Model builders hook a pushrod of 1.2 mm wire into this arm, which turns a control surface or a steering link. It fits a 23-tooth spline, 5.8 mm over the teeth and 5.2 mm at the roots, that stands 3.7 mm out of a fixed boss 11.9 mm wide. A 2.6 mm screw with a head 6.4 mm wide and 1.6 mm high holds it from above. The shaft gives 0.62 N m at stall and turns 80 degrees each way. Users want a choice of radii from 8 to 13 mm, and no play on the spline. Production is 200,000 a year.

Four radii fit on a cross: two long arms with holes at 10 and 13 mm, two short ones with holes at 8 and 11 mm. The holes are 1.3 mm, a close fit for the wire.

PA6 is tough and slightly soft, so the socket can be moulded 0.04 mm smaller than the spline and pushed on without play. It is 3.3 mm deep and leaves 0.4 mm above the fixed boss.

The arms are 1.9 mm thick and widen toward the hub on one side. The root is stressed most by a pull at the short arm's 11 mm hole: 0.62 / 0.011 = 56 N, which bends the root by 56 x 6.4 = 360 N mm. The root is 6.3 mm wide, with a section modulus of 12.6 mm³, so it sees about 29 MPa. Damp PA6 yields at about 45 MPa.

A raised ring surrounds the screw's head, which bears on 1.3 mm of plastic above the spline.

CAD program (FreeCAD, mm):

```python
"""Horn. Origin: on the shaft's axis, at the hub's lower face, 0.4 mm above the boss. The sizes named _Z are heights above the servo's underside; the boss ends at 37.3."""

import math
import FreeCAD as App
import Part
from FreeCAD import Vector

SPLINE_TEETH, SPLINE_D, SPLINE_ROOT_D, SPLINE_TOP_Z = 23, 5.8, 5.2, 41  # JR 23-tooth spline
HORN_Z, ARM_Z, ARM_T = 37.7, 40.3, 1.9
HUB_D, HUB_TAPER, RING_H, HEAD_SEAT_D, HEAD_SEAT_Z, HORN_BORE_D = 8.6, 2, 0.7, 6.7, 42.3, 2.8
LONG_ARM = (15.2, 2.3, 4.9, 6, (10, 13))  # reach, tip radius, bulge of the tapered edge, where the taper starts, holes
SHORT_ARM = (13, 2.3, -4, 7.2, (8, 11))
ARM_HOLE_D, ARM_ROOT_R, ARM_EDGE_R = 1.3, 1, 0.25
SPLINE_GRIP = 0.04  # the socket is this much smaller across than the spline, so the horn is pushed on and has no play


def polar(radius, degrees):
    return radius * math.cos(math.radians(degrees)), radius * math.sin(math.radians(degrees))


def spline(grip=0.0):
    pitch = 360 / SPLINE_TEETH
    steps = ((SPLINE_ROOT_D, -0.42), (SPLINE_D, -0.1), (SPLINE_D, 0.1), (SPLINE_ROOT_D, 0.42))
    points = [Vector(*polar((d - grip) / 2, (k + f) * pitch)) for k in range(SPLINE_TEETH) for d, f in steps]
    return Part.Face(Part.makePolygon(points + points[:1]))


def arm_pair(reach, tip_r, bulge, waist, holes):
    """Two opposite arms of the horn along x: one edge is straight, the other bulges to +y or -y and tapers."""
    centre, side = reach - tip_r, math.copysign(1, bulge)
    touch = math.degrees(math.atan2(abs(bulge), waist - centre) - math.acos(tip_r / math.hypot(bulge, waist - centre)))
    dx, dy = polar(tip_r, side * touch)
    start, end = Vector(centre + dx, dy, 0), Vector(centre, -side * tip_r, 0)
    edges = Part.makePolygon([start, Vector(waist, bulge, 0), Vector(0, bulge, 0), Vector(0, -side * tip_r, 0), end]).Edges
    tip = Part.Arc(end, Vector(reach, 0, 0), start).toShape()
    arm = Part.Face(Part.Wire(edges + [tip])).extrude(Vector(0, 0, ARM_T))
    for r in holes:
        arm = arm.cut(Part.makeCylinder(ARM_HOLE_D / 2, ARM_T, Vector(r, 0, 0)))
    return arm.fuse(arm.mirror(Vector(0, 0, 0), Vector(1, 0, 0))).removeSplitter()


arm_z = ARM_Z - HORN_Z
star = arm_pair(*SHORT_ARM).multiFuse([
    arm_pair(*LONG_ARM).rotated(Vector(0, 0, 0), Vector(0, 0, 1), 90),
    Part.makeCylinder(HUB_D / 2 + ARM_EDGE_R + 0.05, ARM_T),
]).removeSplitter()

# upright edges in the corners between the arms
roots = []
for e in star.Edges:
    c = e.CenterOfMass
    if abs(c.z - ARM_T / 2) < 0.001 and math.hypot(c.x, c.y) < SHORT_ARM[3] and abs(c.x * c.y) > 1:
        roots.append(e)
star = star.makeFillet(ARM_ROOT_R, roots)
top = max(star.Faces, key=lambda f: f.CenterOfMass.z)
star = star.makeFillet(ARM_EDGE_R, top.OuterWire.Edges)
horn = star.translated(Vector(0, 0, arm_z))

# hub
hub = Part.makeCone(HUB_D / 2 - arm_z * math.tan(math.radians(HUB_TAPER)), HUB_D / 2, arm_z)
# ring round the screw's head
ring = Part.makeCone(HUB_D / 2, HUB_D / 2 - RING_H * math.tan(math.radians(15)), RING_H, Vector(0, 0, arm_z + ARM_T))
horn = horn.multiFuse([hub, ring]).removeSplitter()

horn = horn.cut(Part.makeCylinder(HEAD_SEAT_D / 2, ARM_T, Vector(0, 0, HEAD_SEAT_Z - HORN_Z)))
horn = horn.cut(Part.makeCylinder(HORN_BORE_D / 2, HEAD_SEAT_Z - HORN_Z))
horn = horn.cut(spline(SPLINE_GRIP).extrude(Vector(0, 0, SPLINE_TOP_Z - HORN_Z)))
horn = horn.cut(Part.makeCone(SPLINE_D / 2 + 0.15, SPLINE_ROOT_D / 2 - 0.05, 0.5))  # lead-in

result = horn.removeSplitter()
Part.show(result)
```
